An auger sweeps sediment along a bucket toward its middle. Its left half carries a right-hand screw, made up of three equal pieces set end to end, so 180 pieces a year. You design the piece.

The datum is the auger's axis. The piece is welded to a steel tube 60.3 outside, with 225 of length for the three. The bucket's wall curves round the axis at a radius of 105, and small gravel must not wedge there. The screw should advance 150 per turn.

The drive gives at most 325 N m, shared by six such pieces along the auger, so about 54 N m each. They work in water, silt and gravel at 40 to 120 rpm, in both directions, and must be replaceable by a welder.

Half a turn advances 75 mm, so three pieces fill the 225 mm, and half a turn can still be pressed from one flat blank. The edges set that blank: 121 mm along the tube and 308 mm along the rim, 64.7 mm apart, which makes a ring sector of 165° with an inner radius of 42 mm. It is laser-cut and then pressed between two screw-shaped dies.

The outer radius is 95 mm and leaves 10 mm to the wall. The inner edge stands 0.15 mm off the tube, so that it slides on before welding.

The plate is 4.76 mm S355. At a mean radius of 70 mm, 54 N m are 0.77 kN round the axis and become about 1.1 kN along it with a friction of 0.3. Together they press on the leaning plate with 1.3 kN, 40 mm out from the tube. This bends the root by 53 N m over 121 mm of weld, about 115 MPa. A single stone wedged against the rim can take the whole torque and bend the plate; it can then be cut off and replaced.

The part in CadQuery (millimetres):

```python
"""Left flight. Half a turn, pressed from a flat ring."""

import math
import cadquery as cq

T5 = 4.76
AUGER_D = 190
AUGER_PITCH = 150
TUBE_D = 60.325


def flight_face(radius):
    """Half the flight's thickness along the axis: the plate stands steeper toward the tube."""
    return T5 / 2 * math.hypot(1, AUGER_PITCH / (math.tau * radius))


inner = TUBE_D / 2 + 0.15
outer = AUGER_D / 2
turn = 0.5

radii = [inner + (outer - inner) * (k / 6) ** 1.5 for k in range(7)]
under = [(r, -flight_face(r)) for r in radii]
over = [(r, flight_face(r)) for r in radii]

screw = (
    cq.Workplane("XZ")
    .spline(under)
    .lineTo(*over[-1])
    .spline(over[::-1])
    .close()
    .sweep(cq.Wire.makeHelix(AUGER_PITCH, AUGER_PITCH * turn, AUGER_D / 3), isFrenet=True)
)

result = screw
```
